The floor of a servo's gearbox, with motor and angle sensor below it and gears above. 50,000 a year; the mould opens straight.

Zero: output axis, top of the case below.

- Case and cover: 40.3 x 20.2 mm outside, x -10 to 30.3; case wall 1.2; cover wall 1.1, with 0.8 mm ribs inside at x 6 and 15.4; cover seats at +3.4.
- Output bearing 13 x 4 mm: x 0, top at +1.1, 390 N.
- Bush 4.5 x 2 mm: x 10.75, foot at -0.7, 230 N.
- Gear pin 2 mm: x 19.75, foot at +4.5.
- Hollow wheel round that pin: 7.6 mm inside, +2.9 to +7.55.
- Motor 17 mm, in a 17.3 mm cradle of the case: x 19.3, face at -1.5, pilot 5 mm, M1.6 screws at y ±5.5, 1.5 mm locating hole at x 24.8. Its pinion, +1 to +3, meets a 14.8 mm wheel on x 10.75.
- Sensor: x 0, top at -4.5, pilot 3.5 mm, 1.4 mm peg at x 3.6; ears at -8.1, 2 mm screws at y ±6.5.
- Case screws 2 mm: x -7.6 and 27.9, y ±7.7, inside 3.4 x 1.7 mm cover dowels.

One piece places the motor, the bearing and the lower ends of both gear pins, so the gear centres there depend on a single moulding. PA6-GF30 is strong enough: the bearing presses its seat with 390 / (13 x 4) = 7.5 MPa. The bush presses harder. Its seat is 1.8 mm deep, of which the lead-ins of seat and bush leave 1.2 mm to bear: 230 / (4.5 x 1.2) = 43 MPa, under half of the 100 MPa or so that the moist plastic stands.

The second pin stands almost above the motor's pinion. A hollow tower, 7 mm across, therefore covers the pinion and is open toward its wheel. On its roof a 4.6 mm boss holds the pin, which stands 2.85 mm deep in it. The tower has 0.3 mm all round inside the hollow wheel.

The motor's 5 mm pilot sits in a bore that is closed all round, which sets the first mesh, and a peg lets the motor on one way only. Below, a bearing housing with 1.2 mm walls and two posts carry the sensor.

Deck and cover may shrink unequally. So one dowel socket is round, and the other three are slots that point at it, with 0.15 mm of float each way. Lips locate the deck in the case.

The model, in CadQuery:

```python
"""Gear deck. Z = 27 here is the brief's zero, the top of the case below."""

import math
import cadquery as cq

LENGTH, WIDTH, CORNER = 40.3, 20.2, 1
LEAD_END = -10
FAR_END, MID = LEAD_END + LENGTH, LEAD_END + LENGTH / 2
Z_DECK = 27
Z_COVER = 30.4
DRAFT = 0.6
CASE_WALL = 1.2
CASE_PLAY = 0.15
RIM, LIP, LIP_HIGH, LIP_PLAY = 2.1, 0.8, 1, 0.1  # the deck's rim, and the lips that stand on it
DECK_FLOOR = 1.1
FLOOR_FILLET = 0.4
WEB = 1.2
Z_FLOOR = Z_DECK + DECK_FLOOR
LEAD_IN = 0.3
NYLON_PRESS = 0.035
PIN_PRESS = 0.02
FINE_FIT = 0.01
SCREW_INSET = 2.4
SCREWS = [(x, y) for x in (LEAD_END + SCREW_INSET, FAR_END - SCREW_INSET) for y in (SCREW_INSET - WIDTH / 2, WIDTH / 2 - SCREW_INSET)]
SCREW_CLEAR, SCREW_PILOT = 2.3, 1.7
SPIGOT_D, SPIGOT_LENGTH = 3.4, 1.7  # round each screw, the top cover is dowelled into the deck
SPIGOT_PRESS, SPIGOT_FLOAT = 0.05, 0.15  # tight across its socket, and free each way along a slot, since cover and deck shrink unequally
ROOM_HALF = 9
TIP_GAP = 0.35
FRAME_X = (6, 15.4)


class Teeth:
    def __init__(self, module, count, shift):
        self.module, self.count, self.shift = module, count, shift

    @property
    def pitch_r(self):
        return self.module * self.count / 2

    @property
    def tip_r(self):
        return self.pitch_r + self.module * (1 + self.shift)


SHIFT = 0.4
MOTOR_PINION, WHEEL_1 = Teeth(0.3, 9, 0.35), Teeth(0.3, 48, -0.35)
PINION_2, WHEEL_3 = Teeth(0.4, 10, SHIFT), Teeth(0.4, 35, -SHIFT)
PINION_3, OUTPUT_WHEEL = Teeth(0.5, 10, SHIFT), Teeth(0.5, 33, -SHIFT)
CENTRE_X = OUTPUT_WHEEL.pitch_r + PINION_3.pitch_r
SECOND_X = CENTRE_X + WHEEL_3.pitch_r + PINION_2.pitch_r
MOTOR_X = CENTRE_X + WHEEL_1.pitch_r + MOTOR_PINION.pitch_r
SECOND_PIN = (2, 9.8)
Z_SECOND_PIN = 31.5
BUSH_D = 4.5
Z_DECK_BUSH = 26.3
TOWER_D, TOWER_BOSS_D, Z_TOWER, Z_TOWER_ROOF = 7, 4.6, 34.35, 30.4  # the deck's hollow boss over the motor pinion
LOWER_BEARING = (5, 13, 4)
Z_JOURNAL = Z_FLOOR - LOWER_BEARING[2]
RELIEF_D = 11
RELIEF_DEEP = 0.2
Z_HOUSING = Z_JOURNAL - RELIEF_DEEP - WEB
Z_MOTOR = 25.5
MOTOR_D = 17
MOTOR_BOSS = 5
MOTOR_SCREW_Y = 5.5
MOTOR_PEG_X = 5.5
PEG_D = 1.4
PEG_PLAY = 0.1
POT_SCREW_Y = 6.5
POT_POST_D = 3.8
POT_PILOT = 3.5
POT_PEG_X = 3.6
Z_POT_POST = 18.9


def level(z, x=0, y=0):
    return cq.Workplane("XY", origin=(x, y, z))


def cones(points, low, high, low_r, high_r):
    """Upright cones between two levels, one at each point."""
    cone = cq.Solid.makeCone(low_r, high_r, high - low)
    return level(low).pushPoints(points).eachpoint(lambda loc: cone.moved(loc), True)


def case_outline():
    return cq.Sketch().rect(LENGTH, WIDTH).vertices().fillet(CORNER).reset()


def room_outline(wall, post):
    """Inside of a wall, less a post round each case screw."""
    side = 2 * (SCREW_INSET + post)
    corner_post = cq.Sketch().rect(side, side).vertices().fillet(post).reset()
    return (
        cq.Sketch()
        .rect(LENGTH - 2 * wall, WIDTH - 2 * wall)
        .rarray(LENGTH, WIDTH, 2, 2)
        .face(corner_post, mode="s")
        .reset()
    )


def lips(wall, z, way, ends, sides):
    """Lips that enter a wall, each with a lead-in. ends: (end, y, width); sides: (from x, to x), on both sides."""
    long, wide = LENGTH - 2 * wall, WIDTH - 2 * wall
    piece = level(z, MID).rect(long, wide).extrude(way * LIP_HIGH)
    piece = piece.edges(">Z" if way > 0 else "<Z").chamfer(LEAD_IN)
    plan = cq.Sketch()
    for end, y, width in ends:
        plan = plan.push([(MID + end * long / 2, y)]).rect(2 * LIP, width).reset()
    for start, stop in sides:
        middle = (start + stop) / 2
        plan = plan.push([(middle, -wide / 2), (middle, wide / 2)]).rect(stop - start, 2 * LIP).reset()
    return piece.intersect(level(z).placeSketch(plan).extrude(way * LIP_HIGH))


def case_lips(z, way):
    """The six lips by which the deck is located in the aluminium case."""
    return lips(CASE_WALL + CASE_PLAY, z, way, [(end, y, 1.2) for end in (-1, 1) for y in (-4.4, 4.4)], [(5, 12)])


def motor_pocket():
    """The motor's pilot bore, closed all round in the floor, which runs on as the room of its pinion."""
    pilot_r = (MOTOR_BOSS + FINE_FIT) / 2
    centre = [(MOTOR_X, 0)]
    return (
        level(Z_MOTOR, MOTOR_X).circle(pilot_r).extrude(Z_FLOOR - Z_MOTOR)
        .union(cones(centre, Z_MOTOR, Z_MOTOR + LEAD_IN, pilot_r + LEAD_IN, pilot_r))
        .union(cones(centre, Z_FLOOR, Z_TOWER_ROOF, pilot_r, pilot_r - 0.12))
    )


def deck_seats():
    """The seats of the lower bearing and of the centre bush, which open into the gear room."""
    seats = level(Z_JOURNAL).circle(RELIEF_D / 2).extrude(-RELIEF_DEEP)
    for x, d, z in ((0, LOWER_BEARING[1], Z_JOURNAL), (CENTRE_X, BUSH_D, Z_DECK_BUSH)):
        seat_r = (d - NYLON_PRESS) / 2
        seats = seats.union(level(z, x).circle(seat_r).extrude(Z_FLOOR - z))
        seats = seats.union(cones([(x, 0)], Z_FLOOR - LEAD_IN, Z_FLOOR, seat_r, seat_r + LEAD_IN))
    return seats


# Tray
deck = level(Z_COVER, MID).placeSketch(case_outline()).extrude(Z_DECK - Z_COVER, taper=DRAFT)
deck = deck.cut(level(Z_FLOOR, MID).placeSketch(room_outline(RIM, 2.5)).extrude(Z_COVER - Z_FLOOR))
deck = deck.edges().filter(lambda e: abs(e.Center().z - Z_FLOOR) < 0.001).fillet(FLOOR_FILLET)

# Lips into the case below, and dust lips inside the cover's walls
deck = deck.union(case_lips(Z_DECK, -1))
deck = deck.union(lips(WIDTH / 2 - ROOM_HALF + LIP_PLAY, Z_COVER, 1, [(1, 0, 10)], [(FRAME_X[0] + 1, FRAME_X[1] - 1), (FRAME_X[1] + 1, 25)]))

# Plinth that enters the cradle and carries the motor: a ring, a hub, ribs under the screws, and the centre bush's boss
deck = deck.union(level(Z_DECK, MOTOR_X).circle(MOTOR_D / 2).extrude(Z_MOTOR - Z_DECK).edges("<Z").chamfer(LEAD_IN))
hollows = (
    cq.Sketch()
    .circle(MOTOR_D / 2 - WEB)
    .circle(MOTOR_BOSS / 2 + WEB, mode="s")
    .rect(3.6, MOTOR_D, mode="s")
    .rect(MOTOR_D, PEG_D + 0.6, mode="s")
)
deck = deck.cut(level(Z_DECK, MOTOR_X).placeSketch(hollows).extrude(Z_MOTOR - Z_DECK))
deck = deck.union(level(Z_MOTOR, CENTRE_X).circle(BUSH_D / 2 + WEB).extrude(Z_DECK - Z_MOTOR))

# A peg lets the motor go on one way only
deck = deck.union(cones([(MOTOR_X + MOTOR_PEG_X, 0)], Z_MOTOR - 1.2, Z_MOTOR, PEG_D / 2 - LEAD_IN, PEG_D / 2))

# Housing of the lower bearing, and two posts for the potentiometer's ears
pot_screws = [(0, -POT_SCREW_Y), (0, POT_SCREW_Y)]
housing_r = LOWER_BEARING[1] / 2 + WEB
deck = deck.union(cones([(0, 0)], Z_HOUSING, Z_DECK, housing_r, housing_r + 0.05))
deck = deck.union(cones(pot_screws, Z_POT_POST, Z_DECK, POT_POST_D / 2, POT_POST_D / 2 + 0.09))
deck = deck.cut(deck_seats())
deck = deck.cut(level(Z_HOUSING).circle((POT_PILOT + PEG_PLAY) / 2).extrude(WEB))
deck = deck.cut(cones([(0, 0)], Z_HOUSING, Z_HOUSING + LEAD_IN, POT_PILOT / 2 + LEAD_IN, POT_PILOT / 2))
deck = deck.cut(level(Z_HOUSING, POT_PEG_X).circle((PEG_D + PEG_PLAY) / 2).extrude(WEB))
deck = deck.cut(cones(pot_screws, Z_POT_POST, Z_JOURNAL - 0.5, SCREW_PILOT / 2 + 0.02, SCREW_PILOT / 2 - 0.06))

# Hollow tower over the motor pinion, open toward wheel 1, with the boss of the second pin on its roof
tower = (
    cq.Sketch()
    .circle(TOWER_D / 2)
    .push([(CENTRE_X - SECOND_X, 0)])
    .circle(WHEEL_1.tip_r + TIP_GAP, mode="s")
    .reset()
)
deck = deck.union(level(Z_FLOOR, SECOND_X).placeSketch(tower).extrude(Z_TOWER_ROOF + WEB - Z_FLOOR, taper=DRAFT))
deck = deck.union(cones([(SECOND_X, 0)], Z_TOWER_ROOF, Z_TOWER, TOWER_BOSS_D / 2, TOWER_BOSS_D / 2 - 0.05))
deck = deck.cut(motor_pocket())
deck = (
    deck.copyWorkplane(level(Z_TOWER, SECOND_X))
    .pushPoints([(0, 0)])
    .cskHole(SECOND_PIN[0] - PIN_PRESS, SECOND_PIN[0] + 2 * LEAD_IN, 90, Z_TOWER - Z_SECOND_PIN)
)

# Holes for the motor's screws, and for the case screws under the sockets of the cover's spigots
deck = deck.cut(
    level(Z_MOTOR, MOTOR_X).pushPoints([(0, -MOTOR_SCREW_Y), (0, MOTOR_SCREW_Y)]).circle(0.9).extrude(Z_FLOOR - Z_MOTOR)
)
deck = deck.cut(cones(SCREWS, Z_DECK, Z_COVER, SCREW_CLEAR / 2 - 0.04, SCREW_CLEAR / 2))

# One socket beside the output is round; the other three are slots that point at it, and grip with their flanks only
socket_d, (round_x, round_y) = SPIGOT_D - SPIGOT_PRESS, SCREWS[0]
socket_deep = SPIGOT_LENGTH + 0.1
deck = deck.cut(level(Z_COVER, round_x, round_y).circle(socket_d / 2).extrude(-socket_deep))
for x, y in SCREWS[1:]:
    angle = math.degrees(math.atan2(y - round_y, x - round_x))
    deck = deck.cut(level(Z_COVER, x, y).slot2D(2 * SPIGOT_FLOAT + socket_d, socket_d, angle).extrude(-socket_deep))

result = deck
```
